A drone's camera is reached through a large flush hatch in the rear deck. This piece lies under the deck, frames the opening and holds the hatch. Datum: x from the centreline, y aft of the wing's leading edge, z up from the side seam.

- Deck and hatch are 1.5 mm thick. Outside, the deck is 264 mm wide and 73 mm high, with a 110 mm flat on top between quarter ellipses.
- Opening: x ±120, y 355 to 612, corners 30.
- Bulkheads stand at y 348 and 627, and strips along the seam reach up to z 8.
- M3 screws hold the hatch at x ±54, y 366 and 601, and are undone often.
- A fingernail must get under the middle of the hatch's rear edge, 15 mm wide.
- Air lifts the hatch with about 24 N.
- 30 a year.

The rim has to follow a curved deck and carry bosses on its underside. Powder printing in PA12 gives both without a tool.

It is a band 1.6 mm thick that reaches 8 mm into the opening as a ledge for the hatch. Under the deck it laps 10 mm at the rear and 6.5 mm in front, where the bulkhead leaves no more. At the steep sides it laps 5 mm in plan. Its lower edges stay above z 25, clear of the seam strips.

The screws lie 11 mm inside the opening's edge, 3 mm beyond the ledge. Each therefore has a boss 8 mm deep, drawn out to 16 mm so that it joins the ledge. Bare nylon threads would wear with frequent opening, so the bosses have 4 mm holes for melted-in M3 inserts. At about 6 N a screw, strength is no issue.

The rear ledge is cut away over 15 mm for the fingernail.

The model, in build123d:

```python
"""Camera rim."""

import math
from collections import namedtuple
from build123d import *

X, Y, Z = Vector(1, 0, 0), Vector(0, 1, 0), Vector(0, 0, 1)
SIDES = {1: "Left", -1: "Right"}
BOND = 0.05  # glue line
WALL = 1.5
HULL = [  # y, half width, top, bottom, widest line
    (-340, 132, 73, -76, 0), (655, 132, 73, -76, 0), (740, 127, 72.5, -74, 0), (840, 115, 71, -66, 0),
    (945, 100, 69, -50, 0), (1080, 79, 66.5, -26, 14), (1200, 56, 64, -6, 26), (1222, 50, 62, 0, 28),
    (1234, 42, 56, 5, 29), (1240, 28, 46, 13, 29)]
FLAT = {1: 55 / 132, -1: 0.25}  # share of the width that is flat, on top and below
TAPER = HULL[1][0]
CROWN = HULL[0][2]
Hatch = namedtuple("Hatch", "front rear half_front half_rear corner")
CAMERA_HATCH = Hatch(355, 612, 120, 120, 30)
REAR_HATCH = Hatch(682, 918, 74, 58, 26)
SERVICE_HATCH = Hatch(-139, -73, 56, 56, 14)  # in the belly
NAIL_NOTCH = (15, 4)  # in the rear edges of the screwed hatches
HATCH_SCREW_X = 54
HATCH_SCREW_IN = 11
LEDGE, LEDGE_T, RIM_LAP = 8, 1.6, 10
INSERT_D, INSERT_L, BOSS_D = 4, 6, 10
CAMERA_FRAME = (342, 6)
Panel = namedtuple("Panel", "stations camber thickness spar flap upper lower edge skin")
SPAN, STUB, KINK = 2860, 136, 880
WING = Panel(((STUB + 0.5, 0, 253), (KINK, 0, 253), (SPAN / 2, 128, 253)),  # x, leading edge, hinge line
             camber=0.04, thickness=0.15, spar=15, flap=82, upper=24, lower=5, edge=1.3, skin=1.1)
WING_Z = 45
INCIDENCE = 2
WING_PLACE = Pos(0, 0, WING_Z) * Rot(-INCIDENCE, 0, 0)


def point(place, *p):
    return (place * Pos(Vector(*p))).position


def frame(origin, z_dir, x_dir=None):
    return Location(Plane(origin, x_dir=x_dir, z_dir=z_dir))


def lines(*points):
    return [Edge.make_line(a, b) for a, b in zip(points, points[1:])]


def across(y):
    """The fuselage's cross plane at y; its normal points forward."""
    return Plane.XZ.offset(-y)


def hull_row(y):
    """Half width, top, bottom and widest line at y, on curves that never overshoot the rows."""
    k = max(i for i in range(len(HULL) - 1) if HULL[i][0] <= y)
    step = HULL[k + 1][0] - HULL[k][0]
    t, row = (y - HULL[k][0]) / step, []
    for c in range(1, 5):
        rates = [(b[c] - a[c]) / (b[0] - a[0]) for a, b in zip(HULL, HULL[1:])]
        slopes = [rates[0], *(2 * p * q / (p + q) if p * q > 0 else 0 for p, q in zip(rates, rates[1:])), rates[-1]]
        row.append((1 + 2 * t) * (1 - t) ** 2 * HULL[k][c] + t * t * (3 - 2 * t) * HULL[k + 1][c]
                   + step * t * (1 - t) * ((1 - t) * slopes[k] - t * slopes[k + 1]))
    return row


def arch(y, side, inset=0.0):
    """The upper (1) or lower (-1) half of the section at y: a flat between two quarter ellipses."""
    row, ahead = hull_row(y), hull_row(y - 0.1)
    half, top, bottom, mid = row
    lean = [inset * math.hypot(1, (a - b) / 0.1) for a, b in zip(row, ahead)]
    flat, wide, high = FLAT[side] * half, half - lean[0], top - lean[1] if side > 0 else bottom + lean[2]
    weights = [1, math.sqrt(0.5), 1]
    return [Edge.make_bezier((wide, mid), (wide, high), (flat, high), weights=weights),
            Edge.make_line((flat, high), (-flat, high)),
            Edge.make_bezier((-flat, high), (-wide, high), (-wide, mid), weights=weights)]


def along_hull(outline, front, rear):
    """The solid that outline(y) fills: straight up to the taper, lofted behind it."""
    solids = []
    if front < TAPER:
        solids.append(Solid.extrude(Face(across(front) * outline(front)), Y * (min(rear, TAPER) - front)))
    if rear > TAPER:
        start, stop = max(front, TAPER), min(rear, HULL[-4][0])
        count = max(round((stop - start) / 22), 3)
        places = [start + (stop - start) * k / count for k in range(count + 1)]
        places += [stop + (rear - stop) * f for f in (0.3, 0.55, 0.73, 0.86, 0.95, 1) if rear > stop]
        solids.append(Solid.make_loft([across(y) * outline(y) for y in places]))
    return solids[0].fuse(solids[1]) if solids[1:] else solids[0]


def half_shell(front, rear, side, outer=0.0, inner=WALL):
    def outline(y):
        a, b = arch(y, side, outer), arch(y, side, inner)
        return Wire(a + b + lines(a[0] @ 0, b[0] @ 0) + lines(a[-1] @ 1, b[-1] @ 1))
    return along_hull(outline, front, rear)


def opening(hatch, grow=0.0, sideways=None):
    """A hatch's outline from above, grown all round or by less at its steep sides."""
    wider = grow if sideways is None else sideways
    front, rear = (hatch.half_front + wider, hatch.front - grow), (hatch.half_rear + wider, hatch.rear + grow)
    with BuildSketch() as outline:
        Polygon(front, rear, (-rear[0], rear[1]), (-front[0], front[1]), align=None)
        fillet(outline.vertices(), max(hatch.corner + grow, 2))
    return outline.sketch


def column(sketch, bottom=5):
    return Solid.extrude(sketch.face().moved(Pos(0, 0, bottom)), Z * 100)


def back_height(y):
    """Height of the fuselage's back, which the wing humps over."""
    if 0 < y < WING.stations[0][2] - WING.spar:
        along = (y - 35 * math.sin(math.radians(INCIDENCE))) / math.cos(math.radians(INCIDENCE))
        return max(CROWN, point(WING_PLACE, 0, along, nose_height(WING, WING.stations[0], 1, max(along, 0))).Z)
    return hull_row(y)[1]


def back_seat(x, y):
    """The place on the fuselage's back at x, y, square to the skin."""
    return frame((x, y, back_height(y)), (0, back_height(y - 0.5) - back_height(y + 0.5), 1), X)


def hatch_screws(hatch):
    if hatch == SERVICE_HATCH:
        return [frame((0, y, HULL[0][3]), -Z, -X) for y in (hatch.front + HATCH_SCREW_IN, hatch.rear - HATCH_SCREW_IN)]
    if hatch == REAR_HATCH:
        return [back_seat(0, hatch.front + HATCH_SCREW_IN)]
    rows = (hatch.front + HATCH_SCREW_IN, hatch.rear - HATCH_SCREW_IN)
    return [back_seat(s * HATCH_SCREW_X, y) for y in rows for s in SIDES]


def wedge(panel, side, behind, inset=0.0):
    """Height of the upper (1) or lower (-1) face so far behind the hinge line."""
    start = panel.upper if side > 0 else panel.lower
    slope = (start - panel.edge) / (panel.spar + panel.flap)
    return side * (start - slope * (behind + panel.spar) - inset * math.hypot(1, slope))


def nose_height(panel, station, side, along):
    """A NACA four-digit section, stretched in height to meet the wedge."""
    _, lead, hinge = station

    def naca(length):
        u = length / (hinge + panel.flap - lead)
        half = 5 * panel.thickness * (0.2969 * u ** 0.5 - 0.126 * u - 0.3516 * u ** 2 + 0.2843 * u ** 3 - 0.1015 * u ** 4)
        return half + side * panel.camber * (1 - ((u - 0.4) / (0.4 if u < 0.4 else 0.6)) ** 2)
    return naca(along) / naca(hinge - panel.spar - lead) * wedge(panel, side, -panel.spar)


def insert_bosses(hatch):
    """Bosses under a hatch's screws, each tied to the ledge"""
    with BuildPart() as bosses:
        for seat in hatch_screws(hatch):
            outward = 1 if seat.position.Y > (hatch.front + hatch.rear) / 2 else -1
            with BuildSketch(Plane(seat).offset(-WALL - 0.15)):
                with Locations((0, outward * 3)):
                    SlotOverall(BOSS_D + 6, BOSS_D, rotation=90)
            extrude(amount=-INSERT_L - 2)
    return bosses.part


def insert_holes(hatch):
    return [Solid.make_cylinder(INSERT_D / 2, 14, Plane(seat).offset(-13)) for seat in hatch_screws(hatch)]


def nail_notch(hatch, depth):
    """Lets a fingernail under a hatch's rear edge"""
    with BuildSketch() as outline:
        with Locations((0, hatch.rear - depth)):
            RectangleRounded(NAIL_NOTCH[0], 2 * depth, 2)
    return column(outline.sketch, 45)


def rim_band(hatch, front, rear, ledge, side=1):
    """A band inside the deck (1) or belly (-1) round a hatch, from front to rear; ledge is the outline of its opening"""
    outside, bottom = Hatch(front + RIM_LAP, rear - RIM_LAP, *hatch[2:]), {1: 25, -1: -125}[side]
    band = half_shell(front - 5, rear + 5, side, WALL + BOND, WALL + BOND + LEDGE_T)
    return (band & column(opening(outside, RIM_LAP, RIM_LAP / 2), bottom)) - column(opening(ledge, -LEDGE), bottom - 20)


with BuildPart() as rim:
    add(rim_band(CAMERA_HATCH, sum(CAMERA_FRAME) + 0.5, CAMERA_HATCH.rear + RIM_LAP, CAMERA_HATCH))
    add(insert_bosses(CAMERA_HATCH))
    add([*insert_holes(CAMERA_HATCH), nail_notch(CAMERA_HATCH, LEDGE)], mode=Mode.SUBTRACT)

result = rim.part
```
